Held down, this round key on the front of a baby monitor lets the parent answer the child; resting the unit on its face must not work it. Along the key's axis, inward from the case's front face, there is a 7.8 mm opening with its inner rim at 2.0 mm, then a switch with its 2 mm plunger at 6.4 mm and its housing at 7.1 mm, which clicks at 1.6 N within 0.25 mm and must have 0.4 mm free before it. A light spring, 3.5 mm outside and 3.0 mm inside, stands on the housing and is 5.7 mm long when fitted. The head of a speaker fixing comes within 4.8 mm of the axis, thumbs press with up to 50 N, and 30,000 keys are made a year.

The top stands 0.2 mm proud, enough to feel but only half of the free gap, so at nominal sizes a table under the unit does not bring the key to the switch. The cap is 7.4 mm across, with 0.2 mm of play all round.

Behind the opening a round flange of 8.8 mm laps the rim by 0.5 mm and holds the key in. It passes the speaker fixing with 0.4 mm to spare, which leaves little room for a wider one.

A central stem, 2.4 mm at its tip, runs from the inside of the top to 0.4 mm short of the plunger. Under 50 N the 2 mm plunger presses on its tip with 50 / 3.1 = 16 MPa. The spring slips over the stem and bears inside the hollow cap, so it needs no seat of its own. Cap, flange and stem all lie along one pull, so a simple injection mould makes the key in ABS, gated on the hidden flange.

The part in FreeCAD (millimetres):

```python
"""Talk key, with the back of its flange at z = 0 and its top toward +Z.

FRONT, TALK_TOP, TALK_SEAT, BOARD_Z and STEM_Z are heights above the middle of the switch's board.
The case's front face is at 8.4 on that scale, and the key's z = 0 lies 3.2 inward from that face.
"""

from math import atan2, cos, pi, radians, sin, sqrt, tan

import FreeCAD as App
import Part
from FreeCAD import Vector

FRONT = 8.4
WALL = 1.6
PIN_DRAFT = 0.6
TALK_D = 7.4
TALK_TOP = FRONT + 0.2
TALK_DOME = 0.05
KEY_WALL = 1.2
FLANGE = 1.2
TALK_SEAT = 6.4
STEM_D = 2.4
TALK_FLANGE_D = 8.8  # it passes the head of the speaker fixing
SWITCH_GAP = 0.4  # between the key at rest and the switch's plunger: room for the scatter of mouldings, solder and switch
BOARD_T = 1
BOARD_Z = BOARD_T / 2
TOP_SWITCH_H = 1.5
STEM_Z = BOARD_Z + TOP_SWITCH_H + SWITCH_GAP
EDGE_R = 0.2


def polar(centre, radius, angle):
    """The point at this radius and angle about a centre."""
    return Vector(centre[0] + radius * cos(angle), 0, centre[1] + radius * sin(angle))


back = TALK_SEAT - FLANGE
height = TALK_TOP - back
r, lean = TALK_D / 2, (height - FLANGE) * tan(radians(PIN_DRAFT))
tip, root = STEM_Z - back, height - WALL
stem_root_r = STEM_D / 2 + (root - tip) * tan(radians(PIN_DRAFT))

# the domed face is an arc, level at the axis
rim = r - lean
dome_r = (rim**2 + TALK_DOME**2) / (2 * TALK_DOME)
dome_centre = (0, height - dome_r)

# the rounded rim touches the drafted side and the dome
side = atan2(lean, height - TALK_DOME - FLANGE)
across = r * cos(side) + (FLANGE - dome_centre[1]) * sin(side) - EDGE_R
along = sqrt((dome_r - EDGE_R) ** 2 - across**2)
edge_centre = (
    across * cos(side) - along * sin(side),
    dome_centre[1] + across * sin(side) + along * cos(side),
)
top = atan2(edge_centre[1] - dome_centre[1], edge_centre[0])

# half section of the key: drafted stem, hollow, flange and domed cap
apex = Vector(0, 0, height)
rim_start = polar(edge_centre, EDGE_R, side)
rim_end = polar(edge_centre, EDGE_R, top)
outline = Part.makePolygon([
    apex,
    Vector(0, 0, tip),
    Vector(STEM_D / 2, 0, tip),
    Vector(stem_root_r, 0, root),
    Vector(r - KEY_WALL - lean, 0, root),
    Vector(r - KEY_WALL, 0, 0),
    Vector(TALK_FLANGE_D / 2, 0, 0),
    Vector(TALK_FLANGE_D / 2, 0, FLANGE),
    Vector(r, 0, FLANGE),
    rim_start,
])
edge = Part.Arc(rim_start, polar(edge_centre, EDGE_R, (side + top) / 2), rim_end).toShape()
dome = Part.Arc(rim_end, polar(dome_centre, dome_r, (top + pi / 2) / 2), apex).toShape()
section = Part.Face(Part.Wire(outline.Edges + [edge, dome]))

result = section.revolve(Vector(0, 0, 0), Vector(0, 0, 1), 360)
Part.show(result)
```
